In a toggle clamp, a guide rod runs lengthwise between two walls. This part holds the rod's front end and also stops the clamp's arm when it is opened. Heights are from the underside of the base plate.

- Rod: 7.96 mm diameter, axis at 31.5 mm. It is pushed through from the front once the frame is finished, and loads this part with up to 1 kN downwards.
- Base plate: 2.5 mm thick, with a mortise 7.2 mm across the clamp and 2.7 mm along it.
- Walls: inner faces 13.6 mm apart.
- Arm: two plates, each 2.5 mm thick and 8.2 mm apart, land flat at 38.1 mm when thrown open by hand.
- Handle: its two sides, also 13.6 mm apart inside, pass beside the top as the arm opens, and reach down to 37.2 mm.
- Yearly need: 50,000, in oil and chips.

A flat plate standing across the clamp does both jobs, so I pierce and blank it from 2.5 mm 16MnCr5 strip. A 7 mm tenon places it in the base plate for welding. It is then case-hardened with the frame, which suits a face that the arm strikes.

The hole is 8.2 mm, 0.24 mm over the rod, so the rod still enters after hardening and plating. Bearing pressure is low: 1,000 N / (2.5 × 7.96 mm) = 50 MPa.

The body is 13.2 mm wide, 0.2 mm clear of each wall, which leaves 2.5 mm of steel on either side of the hole and above it. Near the top it tapers to 12 mm, so the handle's sides pass with 0.8 mm each at the top, and 0.6 mm at their lowest, where the taper is 12.4 mm wide. Each arm plate still lands on 1.9 mm of its thickness.

The model, in OpenSCAD:

```openscad
// Front support.

$fn = 96;

STRIP = 2.5;
ARM_GAP = 8.2;
ARM_HALF = ARM_GAP / 2 + STRIP;
TENON_W = 7;
ROD_Z = 31.5;
FRONT_TOP = 38.1;
FRONT_HOLE = 8.2;

eps = 0.01;

function mirrored(half) = concat(
    half,
    [for (i = [len(half) - 1 : -1 : 0]) [-half[i][0], half[i][1]]]
);

// It stands on the base plate; the open arm lands on its top, which narrows to pass between the handle sides.
front_outline = mirrored([
    [TENON_W / 2, 0],
    [TENON_W / 2, STRIP],
    [ARM_HALF, STRIP],
    [ARM_HALF, FRONT_TOP - 2.5],
    [ARM_HALF - 0.6, FRONT_TOP]
]);

module front_support() {
    difference() {
        linear_extrude(height = STRIP)
            polygon(front_outline);
        translate([0, ROD_Z, -eps])
            cylinder(d = FRONT_HOLE, h = STRIP + 2 * eps);
    }
}

front_support();
```
